Two outboard thrusters hang on the transom of our survey boat, and the transom is only 3 mm of ASA. I need a part inside that keeps their load from flexing the skin.

Heights are from the skeg soles. The inner face of the transom is flat, leans 3 degrees, and is free from z 121, where the bottom starts, to z 217, where the hull's flange begins. It is about 350 mm wide. Each bracket has a foot 54 mm wide from z 166 to 212, centred 135 mm off the middle, with four level M5 screws from outside at 115 and 155 mm off the middle, z 175 and 203. Nobody can hold nuts inside once the deck is on. Each propeller pushes forward with 110 N at z 60. Weight at the stern is unwelcome. 200 a year.

Each thrust acts 129 mm below the middle of its bracket: 110 x 0.129 = 14 N m that tries to tilt the skin. The bottom's knuckle and the deck's flange are stiff; the flat skin between them is not. So the plate is 88 mm high and fills nearly all the free height. Over 88 mm the moment becomes about 160 N at top and bottom. With the thrust's own 110 N added, the bottom edge pushes forward with about 195 N and the top edge aft with about 85 N.

One plate, 326 mm long, serves both brackets. It is 5 mm aluminium 5052, laser-cut, and lies on a 0.2 mm bed of elastic adhesive. The eight holes are drilled and tapped M5 in a jig that holds the plate at the transom's lean, so the screws need no nuts.

Between the brackets the plate only ties the two ends together. Three windows of 58 x 64 mm with 15 mm corners take out about 140 g and leave a frame with 12 mm rails.

The model, in CadQuery:

```python
"""Transom doubler. Bedded in elastic adhesive over the transom's whole height, so that deck and bottom take the moment of the thrust, and not the flat skin."""

import math
import cadquery as cq

SIDES = (1, -1)  # port, starboard
WALL = 3
ELASTIC_BOND = 0.2
SHEER_Z = 220
HULL_INSET = 13
RAKE = 3


def transom_x(z):
    return HULL_INSET + (SHEER_Z + 5 - z) * math.tan(math.radians(RAKE))


DRIVE_Y = 135
BRACKET_BOLTS = [(y, z) for z in (175, 203) for y in (20, -20)]
TRANSOM_Z = 188  # datum of brackets and doubler
DOUBLER_W, DOUBLER_H, DOUBLER_T, DOUBLER_DROP = 326, 88, 5, 17
DOUBLER_WINDOW = (58, 64, 15)  # width, height, corners

TRANSOM = cq.Plane(
    origin=(transom_x(TRANSOM_Z), 0, TRANSOM_Z),
    xDir=(0, 1, 0),
    normal=(math.cos(math.radians(RAKE)), 0, math.sin(math.radians(RAKE))),
)
TRANSOM_BOLTS = [(side * DRIVE_Y + y, z) for side in SIDES for y, z in BRACKET_BOLTS]

window_w, window_h, window_r = DOUBLER_WINDOW
outline = cq.Sketch().rect(DOUBLER_W, DOUBLER_H).vertices().fillet(6).reset()
windows = (
    cq.Sketch()
    .rarray(68, 1, 3, 1)
    .rect(window_w, window_h)
    .reset()
    .vertices()
    .fillet(window_r)
    .reset()
)

seat = cq.Workplane(TRANSOM).workplane(offset=WALL + ELASTIC_BOND).center(0, -DOUBLER_DROP)
bolts = cq.Workplane("YZ").pushPoints(TRANSOM_BOLTS).circle(5 / 2).extrude(40)

doubler = (
    seat.placeSketch(outline)
    .extrude(DOUBLER_T)
    .cut(seat.placeSketch(windows).extrude(DOUBLER_T, combine=False))
    .cut(bolts)
)

result = doubler
```
